- What it does: carries the rubber of a small window wiper and rocks in the wiper's arm, so that the rubber lies flat on the glass.
- Datum: z = 0 on the glass; x = 0 on the wiper's axis; the arm lies along -x.
- Rubber: 54 long, 5 wide, 4.5 high, centred at x = -53; bonded underneath.
- Arm: a channel, open toward the glass, 10.4 mm wide inside. Its web's underside is at z = 13.5, and its side walls end at z = 5.5.
- Pivot: a pin 2 x 14 across the arm at x = -53, z = 8.5. It turns in the arm's eyes.
- Rocking: from -11° to +2.4°.
- Force: 1 N on the rubber, and about as much sideways drag.
- Rain, frost, road dust. 150 a year.

One newton hardly loads anything, so this part is about fit and free movement. It is milled from 6061 and anodised against the weather.

A bar of 54 x 5 x 3 mm backs the rubber along its whole length. It is as narrow as the rubber, so it passes between the arm's side walls.

At the pivot a block fills the channel: 10 mm wide in 10.4, which leaves 0.2 mm a side and keeps the blade from twisting under drag. The pin grips in a reamed hole of 1.98 mm and turns in the arm.

The block is 8 mm long at full width, with a 5 mm rib that reaches 9 mm to each side of the pivot. Its top is at z = 11.5. When the blade rocks by 11°, the rib's corner rises to 8.5 + 9 sin 11° + 3 cos 11° = 13.2 mm, just under the web at 13.5.

CAD program (build123d, mm):

```python
"""Blade holder. It pivots in the arm, so that the rubber bears along its whole length."""

from build123d import *

PRESS = 0.02  # taken off a reamed or bored hole that grips
WIPER_W = 10
WIPER_PIN_Z = 8.5
WIPER_PIVOT_X = -53
RUBBER_L = 54
RUBBER_H = 4.5
DOWN = (Align.CENTER, Align.CENTER, Align.MAX)


def outline(points, inset=0):
    """A face through corners (x, y) or (x, y, radius), drawn in by inset all round."""
    with BuildSketch(mode=Mode.PRIVATE) as sketch:
        flat = [p[:2] for p in points]
        clockwise = sum(a[0] * b[1] - b[0] * a[1] for a, b in zip(flat, flat[1:] + flat[:1])) < 0
        Polygon(*(flat[::-1] if clockwise else flat), align=None)
        for x, y, *radius in points:
            if radius and radius[0]:
                fillet(sketch.vertices().sort_by_distance((x, y, 0))[0], radius[0])
        if inset:
            offset(amount=-inset, kind=Kind.INTERSECTION)
    return sketch.sketch


def block(x0, x1, y0, y1, z0, z1, radius=0):
    """A box between faces, its upright edges rounded."""
    with BuildPart(mode=Mode.PRIVATE) as part:
        with BuildSketch(Plane.XY.offset(z0)):
            add(outline([(x0, y0, radius), (x1, y0, radius), (x1, y1, radius), (x0, y1, radius)]))
        extrude(amount=z1 - z0)
    return part.part


def facing(at, way, x=None):
    """A place at a point, its z pointing along way."""
    return Location(Plane(origin=at, z_dir=way, x_dir=x))


def drill(seats, d, depth):
    """Flat-ended or through holes, sunk from each seat against its z."""
    with Locations(*seats):
        Cylinder(d / 2, depth, align=DOWN, mode=Mode.SUBTRACT)


def wiper_pin_seat(x):
    return facing((x, WIPER_W, WIPER_PIN_Z), (0, 1, 0))


with BuildPart() as holder:
    add(block(WIPER_PIVOT_X - RUBBER_L / 2, WIPER_PIVOT_X + RUBBER_L / 2, -2.5, 2.5, RUBBER_H, RUBBER_H + 3, 1))
    with BuildSketch(Plane.XY.offset(RUBBER_H)) as plan:
        with Locations((WIPER_PIVOT_X, 0)):
            Rectangle(8, WIPER_W)
            Rectangle(18, 5)
        fillet([v for v in plan.vertices() if abs(v.X - WIPER_PIVOT_X) < 5 and abs(v.Y) < 3], 1.7)
    extrude(amount=WIPER_PIN_Z + 3 - RUBBER_H)
    drill([wiper_pin_seat(WIPER_PIVOT_X)], 2 - PRESS, 2 * WIPER_W)

result = holder.part
```
